Bottom cover for the housing under a gym machine's right arm: it keeps fingers away from the cable pulleys and must come off for service with the latch left in place.

Datum: the arm's pivot axis, and z = 0 at the lower edge of the housing's back plate; x away from the tower, y to the rear.
- The tower's face is at x = -125. The back plate is 15 thick, with M5 threads at x = -117.5, y = -38 and 61.
- A 10 mm web at y = -15 has its lower edge at z = 0 as far as x = -66, then rises by 16°. It has an M5 thread square to the slope, 36 along it.
- The housing wall's inside is an arc of 68 radius, with straight sides to y = 68 and y = -58 at the tower. Its lower edge runs 3 mm below that of the back plate and web.
- A pulley guard ends at z = 2.
- A 6 mm latch rod passes at x = -41, y = -35. Its knob starts at z = -3 with a neck 16 wide, and widens to 45 below z = -13.

It carries only its own weight and knocks. 200 a year.

The knob stops the cover from coming straight down, so it must drop a few millimetres and slide out. I cut a slot 11 mm wide from the rod to the front edge. As it is cut square to the slope, it leaves 1.9 mm on the tower's side of the 6 mm rod and 2.3 mm on the other, and the cover draws off to the rear.

The cover is 1.5 mm mild steel, laser cut, folded and powder coated. Its one fold of 16° at x = -66 follows the web, so the sheet lies flat against both the back plate and the web. Its upper face is at z = 0, 2 mm under the pulley guard.

The outline lies just inside the housing's wall, 1 mm off it along the rear side, and stops 0.5 mm off the tower. At the tower its front edge comes in to y = -57, which leaves 1 mm there too. For this the outline's corner, which is drawn in the sloping plane, lies just past the cover's edge at the tower. With the corner 12.5 mm further out, the front edge would come within 0.1 mm of the wall, the powder coat would fill that, and the cover would jam. Three 5.5 mm holes take M5 button screws: two into the back plate, and one into the web, square to the slope.

CAD program (FreeCAD, mm):

```python
"""Right tray. Slotted, so that it comes off past the latch rod. The origin is on the pivot's axis, 245 mm above the brief's z = 0."""

from math import atan2, cos, degrees, hypot, radians, sin, sqrt, tan
import FreeCAD as App
import Part
from FreeCAD import Vector

CLEAR = {4: 4.5, 5: 5.5, 6: 6.6, 8: 9, 10: 11, 12: 13.5}
PLATE = 10
TOWER_W = 388
AXLE_HALF = 10
PIVOT_X = 319
LATCH_R = 54
LATCH_ANGLE = 40
WALL_X = TOWER_W / 2 - PIVOT_X
MOUNT_R, MOUNT_FRONT_Y, BACK_T, SHELL_T = 70, -60, 15, 2
RIM_Z, KNEE_X, RIM_SLOPE, TRAY_T = -248, -66, 16, 1.5
TRAY_Z = RIM_Z + 3
TRAY_SCREW_X = -30
TRAY_SCREW_Y = (-38, 61)
LATCH_ROD_D = 6


def polar(r, angle):
    return r * cos(radians(angle)), r * sin(radians(angle))


def strip(thickness, radius, start_x, knee, slope, length):
    """The section of bent sheet along its middle line."""
    bend_x, bend_z = knee[0] - radius * tan(radians(slope / 2)), knee[1] + radius
    inner, outer = radius - thickness / 2, radius + thickness / 2

    def at(r, angle, along=0):
        (x, z), (dx, dz) = polar(r, angle - 90), polar(along, slope)
        return Vector(bend_x + x + dx, 0, bend_z + z + dz)

    flat = Part.makePolygon([
        at(outer, 0),
        Vector(start_x, 0, bend_z - outer),
        Vector(start_x, 0, bend_z - inner),
        at(inner, 0),
    ])
    inner_bend = Part.Arc(at(inner, 0), at(inner, slope / 2), at(inner, slope)).toShape()
    ramp = Part.makePolygon([
        at(inner, slope),
        at(inner, slope, length),
        at(outer, slope, length),
        at(outer, slope),
    ])
    outer_bend = Part.Arc(at(outer, slope), at(outer, slope / 2), at(outer, 0)).toShape()
    return Part.Face(Part.Wire(flat.Edges + [inner_bend] + ramp.Edges + [outer_bend]))


LATCH = polar(LATCH_R, 180 + LATCH_ANGLE)
BACK_X, WEB_Y = WALL_X + BACK_T / 2, -AXLE_HALF - PLATE / 2
RUN, RISE = polar(1, RIM_SLOPE)
SLOPE = App.Placement(Vector(KNEE_X, 0, TRAY_Z), App.Rotation(Vector(0, 1, 0), -RIM_SLOPE))


def mount_plan(pivot, inset, back):
    """The housing's outline, drawn in by the inset: round the pivot, and narrowing at the front to the tower's flat side."""
    r, corner = MOUNT_R - inset, (back, MOUNT_FRONT_Y + inset)
    touch = polar(r, degrees(atan2(corner[1], corner[0])) + degrees(atan2(sqrt(hypot(*corner) ** 2 - r * r), r)))
    top, end = pivot + Vector(0, r, 0), pivot + Vector(*touch, 0)
    nose = Part.Arc(top, pivot + Vector(r, 0, 0), end).toShape()
    sides = Part.makePolygon([end, pivot + Vector(*corner, 0), pivot + Vector(back, r, 0), top])
    return Part.Face(Part.Wire([nose] + sides.Edges))


knee = (KNEE_X + TRAY_T / 2 * tan(radians(RIM_SLOPE / 2)), TRAY_Z - TRAY_T / 2)
pivot = Vector(-KNEE_X / RUN + 2, 0, -MOUNT_R)

section = strip(TRAY_T, 1.5 * TRAY_T, WALL_X + 0.5, knee, RIM_SLOPE, 3 * MOUNT_R)
tray = section.translated(Vector(0, -MOUNT_R, 0)).extrude(Vector(0, 2 * MOUNT_R, 0))
# The outline's corner lies just past the tray's edge at the tower, which keeps the front 1 mm off the wall
outline = mount_plan(pivot, SHELL_T + 1, WALL_X - 2.5).extrude(Vector(0, 0, 2 * MOUNT_R))
outline.Placement = SLOPE
tray = tray.common(outline)

back_holes = [
    Part.makeCylinder(CLEAR[5] / 2, 4 * TRAY_T, Vector(BACK_X, y, TRAY_Z - 2 * TRAY_T))
    for y in TRAY_SCREW_Y
]

web_hole = Part.makeCylinder(CLEAR[5] / 2, 4 * TRAY_T, Vector(TRAY_SCREW_X - KNEE_X, WEB_Y, -2 * TRAY_T))
web_hole.Placement = SLOPE

# The slot runs out through the tray's front edge
slot_r = (LATCH_ROD_D + 5) / 2
slot_end = Vector((LATCH[0] - KNEE_X) / RUN, LATCH[1], -2 * TRAY_T)
right, left = slot_end + Vector(slot_r, 0, 0), slot_end - Vector(slot_r, 0, 0)
slot_arc = Part.Arc(right, slot_end + Vector(0, slot_r, 0), left).toShape()
slot_sides = Part.makePolygon([left, left - Vector(0, MOUNT_R, 0), right - Vector(0, MOUNT_R, 0), right])
latch_slot = Part.Face(Part.Wire([slot_arc] + slot_sides.Edges)).extrude(Vector(0, 0, 4 * TRAY_T))
latch_slot.Placement = SLOPE

result = tray
for tool in back_holes + [web_hole, latch_slot]:
    result = result.cut(tool)
Part.show(result)
```
